This piece presses two solar module frames down on their rail. Datum: your face on the frames' tops, and the bolt's axis.

- Cover 8 to 11 mm of each frame; gap 12 to 15 mm; length 60 mm at most.
- A bolt flange bears 5 mm above datum, on a ring of 12.4 to 16.2 mm diameter. Its 7.8 mm sleeve passes through you, and a 9.5 mm collar faces up 4.2 mm below the flange.
- A post on the same axis has two flats 9.525 mm apart. You slide on them and turn it. Its top is 18.7 mm below datum at your highest setting, the rail 29.4 mm at your lowest.
- Four knurled pins, 2.5 x 2 mm with 118 degree coned backs, sit flush with datum, 11.4 mm across and 8 mm along from the axis.

Worst pull is 5.4 kN. Outdoors; 1,000,000 a year, at low cost.

Everything but the holes runs straight, so this is a sawn 6061-T6 extrusion.

The crown is 4 mm thick, which leaves the collar 0.2 mm of play. Between flange teeth and pins, each half carries 2,700 N on a 6.85 mm lever. With an 8 mm hole in a 50 mm length, that is 18,500 / 112 mm³ = 165 MPa, under the yield of about 240 MPa. Frames bearing only at the wing tips would pass yield, so test that.

The wings are 5 mm thick at the root and curve down to the tip, covering 9.4 mm. A shallow relief clears each frame's corner.

Two legs of 1.65 mm set the gap to 13.4 mm. At 22.6 mm long they lap the post by 3.9 mm at the top setting and clear the rail by 6.8 mm. Only pads at their tips ride closely on the post, 9.8 mm apart.

The 2.4 mm pin seats give a press fit.

CAD program (FreeCAD, mm):

```python
"""Cap."""

from math import acos, cos, radians, sin, sqrt, tan
import FreeCAD as App
import Part
from FreeCAD import Vector

CAP_LENGTH = 50  # along the module's edge; the crown needs it for the clamp force
CAP_EDGE_R = 0.4
WING_T = 5
WING_R = 13
WING_TIP_R = 0.7
RELIEF_W = 1.2  # clears the frame's corner
RELIEF_DEPTH = 0.4
CROWN_T = 4
CROWN_CORNER_R = 0.6
MODULE_GAP = 13.4
LEG_LENGTH = 22.6
LEG_T = 1.65
PAD_T = 0.15  # the pads ride on the post's flats and turn it
PAD_LENGTH = 3.3
PAD_RAMP = 0.6
BOLT_HOLE_D = 8
SEAT_D = 2.4
PIN_SPAN = 22.8
PIN_ROW = 16
PIN_LENGTH = 2
DRILL_POINT = 118
PIN_PLACES = [(x * PIN_SPAN / 2, y * PIN_ROW / 2) for x in (-1, 1) for y in (-1, 1)]


def point_depth(d):
    return d / 2 / tan(radians(DRILL_POINT / 2))


def corners(shape, *points):
    """The lengthwise edges through the given (x, z) points."""
    places = [Vector(x, 0, z) for x, z in points]
    return [e for e in shape.Edges
            if any(e.CenterOfMass.distanceToPoint(p) < 1e-3 for p in places)]


def cap_section():
    """The wings' undersides lie on z = 0."""
    outer = MODULE_GAP / 2
    inner = outer - LEG_T
    wing = outer + sqrt(WING_R**2 - (WING_R - WING_T) ** 2)
    ceiling = WING_T - CROWN_T
    pad_top = PAD_LENGTH - LEG_LENGTH
    half_angle = acos((WING_R - WING_T) / WING_R) / 2

    def point(x, z):
        return Vector(x, -CAP_LENGTH / 2, z)

    arc = Part.Arc(
        point(outer, WING_T),
        point(outer + WING_R * sin(half_angle), WING_T - WING_R + WING_R * cos(half_angle)),
        point(wing, 0),
    )
    lines = Part.makePolygon([point(x, z) for x, z in [
        (wing, 0), (outer + RELIEF_W, 0), (outer, RELIEF_DEPTH), (outer, -LEG_LENGTH),
        (inner - PAD_T, -LEG_LENGTH), (inner - PAD_T, pad_top), (inner, pad_top + PAD_RAMP),
        (inner, ceiling), (0, ceiling), (0, WING_T), (outer, WING_T),
    ]])
    profile = Part.Wire([arc.toShape()] + lines.Edges)
    half = Part.Face(profile).extrude(Vector(0, CAP_LENGTH, 0))
    half = half.makeFillet(WING_TIP_R, corners(half, (wing, 0)))
    half = half.makeFillet(CROWN_CORNER_R, corners(half, (inner, ceiling), (inner - PAD_T, -LEG_LENGTH)))
    half = half.makeFillet(CAP_EDGE_R, corners(half, (outer, RELIEF_DEPTH), (outer, -LEG_LENGTH)))
    return half.fuse(half.mirror(Vector(0, 0, 0), Vector(1, 0, 0))).removeSplitter()


cap = cap_section()
cap = cap.cut(Part.makeCylinder(BOLT_HOLE_D / 2, 2 * WING_T))
for x, y in PIN_PLACES:
    cap = cap.cut(Part.makeCylinder(SEAT_D / 2, PIN_LENGTH, Vector(x, y, 0)))
    cap = cap.cut(Part.makeCone(SEAT_D / 2, 0, point_depth(SEAT_D), Vector(x, y, PIN_LENGTH)))

result = cap
Part.show(result)
```
